Brakes and battery cables near the motor would disturb its magnetic angle sensor. We need something over the sensor that keeps their fields away, 20,000 a year.

It stands on the flat face of an aluminium shield (z = 0). Two M2.5 threads are on a 62 mm circle at 0° and 165°. Under it sits a round plastic carrier, 50.2 mm across, with a circuit board; the highest point is a socket at z = 15.5.

Twelve 0.8 mm wires leave the mated plug at 90°, side by side over 14.6 mm, between z = 12.5 and 13.3. The plug is already connected when your part goes on, straight down along the axis.

An earth terminal stands outside radius 26.7 from 245° to 295°. A cover closes over it all: stay within 69 mm diameter and z = 17. Temperature is up to 100 °C, in dry air.

The field has to be led round the sensor through iron, so this is a cup of soft steel, DC01, 0.6 mm thick. It is blanked, drawn in one stroke, trimmed and zinc plated.

The bore is 51 mm, 0.4 mm a side over the carrier. Inside depth is 15.8 mm, which clears the socket by 0.3 mm, and the roof ends at z = 16.4, under the cover. The corners have 2 mm inside radius for the draw.

The drawn flange is trimmed to 53 mm across, just clear of the earth terminal, except for two ears, 12 mm wide, that reach out to 68 mm diameter and take the screws.

A closed window would mean threading the plug through it. I cut a notch instead, 20 mm wide and open to the rim up to z = 14.5, so the cup drops over the connected wires. It costs some screening on that side.

CAD program (build123d, mm):

```python
"""Magnetic screen. Its flange is trimmed to two ears."""

import math
from build123d import *

SMALL_CLEAR = 2.8
ENCODER_SCREWS = (0, 165)  # degrees; not opposite, so that carrier, board and screen fit one way only
SCREEN_BORE, SCREEN, SCREEN_DEPTH, SCREEN_RIM_D, SCREEN_PCD, SCREEN_R = 51, 0.6, 15.8, 53, 62, 2
SCREEN_EAR, SCREEN_EAR_D = 12, 68
SCREEN_NOTCH, SCREEN_NOTCH_R = (20, 14.5), 1.5  # open to the rim: the screen goes on over the mated plug


def turned(point, degrees):
    """A point of the plane, turned about the origin."""
    c, s = math.cos(math.radians(degrees)), math.sin(math.radians(degrees))
    return (point[0] * c - point[1] * s, point[0] * s + point[1] * c)


def encoder_screws(pcd, side=1):
    """The two screws on a circle of diameter pcd; a side of -1 would mirror their angles, and is not used here."""
    return [turned((pcd / 2, 0), side * angle) for angle in ENCODER_SCREWS]


def section(*points):
    """A half section through (radius, z) points, to be revolved about z; a third number rounds that corner."""
    with BuildSketch(Plane.XZ) as sketch:
        Polygon(*[point[:2] for point in points], align=None)
        for *corner, radius in (point for point in points if len(point) > 2):
            fillet(sketch.vertices().sort_by_distance(tuple(corner))[0], radius)
    return sketch.sketch


def screen_section(rim):
    """The drawn cup's wall, from its axis to its rim."""
    r = SCREEN_BORE / 2
    return section((0, SCREEN_DEPTH), (r, SCREEN_DEPTH, SCREEN_R), (r, 0, SCREEN_R + SCREEN), (rim, 0), (rim, SCREEN), (r + SCREEN, SCREEN, SCREEN_R),
                   (r + SCREEN, SCREEN_DEPTH + SCREEN, SCREEN_R + SCREEN), (0, SCREEN_DEPTH + SCREEN))


with BuildPart() as part:
    revolve(screen_section(SCREEN_EAR_D / 2), Axis.Z)
    with BuildSketch():
        Circle(SCREEN_RIM_D / 2)
        for angle in ENCODER_SCREWS:
            with PolarLocations(0, 1, angle):
                RectangleRounded(SCREEN_EAR_D / 2 + 1, SCREEN_EAR, SCREEN_R, align=(Align.MIN, Align.CENTER))
    extrude(amount=SCREEN_DEPTH + 1, mode=Mode.INTERSECT)
    with Locations(*encoder_screws(SCREEN_PCD)):
        Hole(SMALL_CLEAR / 2)
    with BuildSketch(Plane.XZ):
        RectangleRounded(SCREEN_NOTCH[0], 2 * SCREEN_NOTCH[1], SCREEN_NOTCH_R)
    extrude(amount=-SCREEN_EAR_D / 2, mode=Mode.SUBTRACT)

result = part.part
```
